At the tip of each drone arm sits a lamp that the crew must see from ahead, the sides and below after dark. Please design its light cover, 600 a year.

Take the end face of the arm's pod as zero. The pod has an open bore of 23.5 mm, with a 0.4 mm chamfer at its mouth. Two M2 screws come in from opposite sides, 2.5 mm inside the face, and their tips stop 11 mm from the axis; they must keep the cover from coming out. The cover also holds the lamp's round circuit board, 19 mm across and 1.6 mm thick, with three white LEDs facing out. Its leads come from behind, through the bore.

Outside the pod, the motor's underside lies 14 mm above the axis. There is no load but air and handling. In still air of 45 C the board's rim is estimated at 60 C.

Light has to leave on all sides, so the cover is opal acrylic, turned from rod and polished. Acrylic can be used up to about 75 C, which leaves some 15 degrees over the board's estimated rim temperature; that is to be measured.

A 23.4 mm spigot enters the bore by 5 mm. Outside, the head is 25 mm across, so it stops on the pod's face and stays under the motor. The bore's chamfer leaves it a ring 0.35 mm wide to stop on, which is enough for handling. It stands out 13 mm, and its end is rounded to 10 mm.

The screws do not clamp the plastic. Their tips stand in a groove 2.2 mm wide and 21.4 mm across, 0.3 mm clear of its floor, and catch its sides if the dome is pulled.

From behind, a recess of 19.2 mm takes the board flush, and a 16 mm bore beyond it gives the LEDs room. The board lies loose in its recess, so it is glued in at the rim with neutral-cure silicone, which does not craze acrylic.

The part in FreeCAD (millimetres):

```python
"""Lamp dome. x runs outward along the bore's axis; the pod's end face, the brief's zero, is at x = 28."""

import FreeCAD as App
import Part
from FreeCAD import Vector

SIDES = (-1, 1)
X_AXIS = Vector(1, 0, 0)

LEAD_IN = 0.4
POD_X = (-33, 28)
POD_BORE = 23.5
LAMP_D, LAMP_X, LAMP_CROWN, LAMP_BORE, LAMP_ROOM, LAMP_SCREW_X = 25, (23, 41), 10, 16, 11, 25.5
LAMP_GROOVE = (21.4, 2.2)  # the screws' tips stand in it
LAMP_BOARD_D, LAMP_BOARD_T = 19, 1.6


def turned(profile):
    """Revolves a closed profile of (diameter, place along the axis)."""
    points = [Vector(a, 0, d / 2) for d, a in profile]
    half = Part.Face(Part.makePolygon(points + points[:1]))
    return half.revolve(Vector(0, 0, 0), X_AXIS, 360)


LAMP_SPIGOT = POD_BORE - 0.1
LAMP_GROOVE_X = tuple(LAMP_SCREW_X + s * LAMP_GROOVE[1] / 2 for s in SIDES)

near, far = LAMP_GROOVE_X
spigot = [(LAMP_SPIGOT - 2 * LEAD_IN, LAMP_X[0]), (LAMP_SPIGOT, LAMP_X[0] + LEAD_IN), (LAMP_SPIGOT, near), (LAMP_GROOVE[0], near), (LAMP_GROOVE[0], far), (LAMP_SPIGOT, far), (LAMP_SPIGOT, POD_X[1])]
dome = turned([(0, LAMP_X[0]), *spigot, (LAMP_D, POD_X[1]), (LAMP_D, LAMP_X[1]), (0, LAMP_X[1])])
crown = [e for e in dome.Edges if isinstance(e.Curve, Part.Circle) and abs(e.CenterOfMass.x - LAMP_X[1]) < 0.01]
dome = dome.makeFillet(LAMP_CROWN, crown)
mouth = Vector(LAMP_X[0], 0, 0)
dome = dome.cut(Part.makeCylinder(LAMP_BORE / 2, LAMP_ROOM, mouth, X_AXIS))
dome = dome.cut(Part.makeCylinder((LAMP_BOARD_D + 0.2) / 2, LAMP_BOARD_T, mouth, X_AXIS))

result = dome
Part.show(result)
```
